A hydraulic cylinder raises a tractor's tool arm by pulling on a pair of equal levers, one at each side of its 48 mm wide eye. Each lever is fixed to a 65 mm steel tube that turns with the arm, and takes a 30 mm pin 190 mm from the tube's axis. The cylinder's peak pull of 25 kN is shared by the two and stands nearly square to the lever in mid-stroke. The pin is kept from turning by a flag whose M6 screw sits 55 mm from the pin, toward the tube. A fixed upright wall lies 62 mm from the tube's axis, open where the pin end swings past, from 140 to 230 mm below that axis. With the arm fully lowered, the lever hangs 9.5° past upright, toward the wall. Soil and rain reach the place; 240 levers a year are wanted.

Each lever carries 12.5 kN at 190 mm, so 2.4 kN m reaches the tube. I cut it from 8 mm S355 by laser, as a plate that tapers from a 54 mm radius round the tube to 30 mm round the pin, following the bending moment.

The worst section is at the tube's edge, where the plate is about 100 mm deep: 12.5 kN × 157 mm / 13,300 mm³ = 148 MPa. The pin presses with 12.5 kN / (30 × 8) = 52 MPa.

The 54 mm radius passes the fixed wall with 8 mm to spare and still leaves a ledge of more than 20 mm round the tube for the weld. The tightest place is lower down, at the upper edge of the wall's opening. The lever's edge tapers by 7.3°, so with the arm lowered it leans 2.3° toward the wall and reaches 54 + 140 × tan 2.3° = 59.6 mm from the axis. That leaves 2.4 mm: it clears, but nothing may be added to that edge. The tube's hole is 65.3 mm, so the lever slides on and can be set to its angle before welding. One degree too far toward the wall would use up the gap there, 140 × tan 1° = 2.4 mm, so a welding jig must hold the pin hole to the arm within half a degree.

An M6 hole is tapped for the pin's flag. Both levers have it, so there is only one part to cut.

The model, in CadQuery:

```python
"""Lift horn."""

import math
import cadquery as cq


def sin(degrees):
    return math.sin(math.radians(degrees))


def cos(degrees):
    return math.cos(math.radians(degrees))


PIN_HOLE = 30.3
PIVOT_D = 65
RETAINER_L = 55
HORN_L = 190
RAIL_T = 8
length = HORN_L
radii = (54, 30)
holes = [(PIVOT_D + 0.3, (0, 0)), (PIN_HOLE, (HORN_L, 0)), (6, (HORN_L - RETAINER_L, 0))]
thickness = RAIL_T

lean = math.degrees(math.asin((radii[0] - radii[1]) / length))
big_x, big_y = radii[0] * sin(lean), radii[0] * cos(lean)
small_x, small_y = length + radii[1] * sin(lean), radii[1] * cos(lean)

result = (
    cq.Workplane("XY")
    .moveTo(big_x, -big_y)
    .lineTo(small_x, -small_y)
    .threePointArc((length + radii[1], 0), (small_x, small_y))
    .lineTo(big_x, big_y)
    .threePointArc((-radii[0], 0), (big_x, -big_y))
    .close()
    .extrude(thickness / 2, both=True)
)
for diameter, point in holes:
    result = result.cut(
        cq.Workplane("XY").center(*point).circle(diameter / 2).extrude(thickness, both=True)
    )
```
